We need the swinging handle of a drawer pull in the Louis XV manner, with an ornamented grip.

It hangs between two fixed posts, 146 mm apart. Their heads are balls 10 mm across with a 4.5 mm cross hole on the common axis, 13 mm off the flat drawer front. Behind each head lies a rosette 41 mm across and 6 mm high. The posts are put on from both sides, so the handle can be one rigid piece, held endways by the heads.

It hangs by its own weight, swings up at least 90° for the fingers, and should hang clear of the front at rest. Below the axis there are 80 mm free.

One hand may pull 150 N at its middle, in the plane of the handle. It is touched daily, and should look as old as the style suggests. Each chest has four, which makes 800 a year.

Rope, bead and pins in one rigid piece call for investment casting, here in brass CC754S. The rope's turns are leaning rings, so the wax pattern leaves a two-part die.

The core is 6.5 mm thick and drops 36 mm below the axis. Swung out, it gives the fingers about 43 mm. The end pins are 4 mm in the 4.5 mm holes, with about 1 mm of end play at each shoulder: 0.5 mm to the full ball, and 0.5 mm more because the cross hole cuts away the ball's crown.

The weakest place is the neck beside the 14 mm bead. There 75 N x 67 mm = 5,000 Nmm. A plain core, of 27 mm³, would see 185 MPa and bend. A rib behind it raises the section to 49 mm³, and the stress falls to about 100 MPa, which is about the yield of such castings, so the bail is to be tested. Fingers spread the load and lower it further. The pins see 75 x 5.5 / 6.3 = 66 MPa.

Flat lands behind the bead and on two pads take the casting gates. They are ground off 6.5 mm behind the axis, which leaves 6.5 mm to the drawer front at rest.

The model, in CadQuery:

```python
"""Bail. Hangs toward -y from its pins on the x axis; two ropes of opposite twist flank the bead."""

import math
import cadquery as cq

PULL_SPAN = 146
BAIL_D, BAIL_DROP, BEAD_D, BAIL_ARM, BAIL_BENDS = 6.5, 36, 14, (54, 62), (32, 4.5)  # the arm's foot and top from the middle
STRAND_R, STRAND_T, STRAND_START, STRAND_PITCH, STRAND_LEAN = (4.4, 5.4, 6, 6.1, 5.8, 5.1, 4.3), 4.2, 17, 4.7, 35
HEAD_D = 10
PIN_D = 4
END_PLAY = 0.5
GATE_LAND = 6.5
RIB_L, RIB_RISE = 48, 3.2  # a rib behind the bail's necks
PAD_X, PAD_D = 24, 8  # a flat pad behind each rope takes a gate

shoulder = PULL_SPAN / 2 - HEAD_D / 2 - END_PLAY

# each bend starts and ends at the same distance from its corner
rise = math.atan2(BAIL_DROP, BAIL_ARM[1] - BAIL_ARM[0])
foot, top = (r * math.tan(rise / 2) for r in BAIL_BENDS)
path = (
    cq.Workplane("XY")
    .moveTo(0, -BAIL_DROP)
    .lineTo(BAIL_ARM[0] - foot, -BAIL_DROP)
    .tangentArcPoint(
        (BAIL_ARM[0] + foot * math.cos(rise), -BAIL_DROP + foot * math.sin(rise)), relative=False
    )
    .lineTo(BAIL_ARM[1] - top * math.cos(rise), -top * math.sin(rise))
    .tangentArcPoint((BAIL_ARM[1] + top, 0), relative=False)
    .lineTo(shoulder, 0)
    .wire()
    .val()
)

bail = cq.Workplane("YZ", origin=(0, -BAIL_DROP, 0)).circle(BAIL_D / 2).sweep(path)
rib = (
    cq.Workplane("YZ", origin=(0, -BAIL_DROP, -RIB_RISE / 2))
    .slot2D(RIB_RISE + BAIL_D, BAIL_D, 90)
    .extrude(RIB_L / 2)
)
pin = cq.Workplane("YZ", origin=(shoulder, 0, 0)).circle(PIN_D / 2).extrude(HEAD_D - END_PLAY)
bail = bail.union(rib).union(pin)

for k, r in enumerate(STRAND_R):  # the rope's turns are leaning rings, so that the wax leaves a two-part die
    strand = (
        cq.Workplane("XY")
        .moveTo(-STRAND_T / 2, 0)
        .lineTo(-STRAND_T / 2, r - STRAND_T / 2)
        .threePointArc((0, r), (STRAND_T / 2, r - STRAND_T / 2))
        .lineTo(STRAND_T / 2, 0)
        .close()
        .revolve(360, (0, 0, 0), (1, 0, 0))
    )
    at = (STRAND_START + k * STRAND_PITCH) / path.Length()
    way = path.tangentAt(at)
    lean = math.degrees(math.atan2(way.y, way.x)) - STRAND_LEAN
    bail = bail.union(strand.rotate((0, 0, 0), (0, 0, 1), lean).translate(path.positionAt(at)))

pad = cq.Workplane("XY", origin=(PAD_X, -BAIL_DROP, 0)).circle(PAD_D / 2).extrude(-GATE_LAND)
bail = bail.union(pad, clean=False)
bail = bail.union(bail.mirror("YZ"), clean=False)

# the gates are ground off the back of bead and pads
bead = (
    cq.Workplane("XY")
    .sphere(BEAD_D / 2)
    .cut(
        cq.Workplane("XY", origin=(0, 0, -GATE_LAND - BEAD_D))
        .box(2 * BEAD_D, 2 * BEAD_D, BEAD_D, centered=(True, True, False))
    )
    .translate((0, -BAIL_DROP, 0))
)

result = bail.union(bead, clean=False)
```
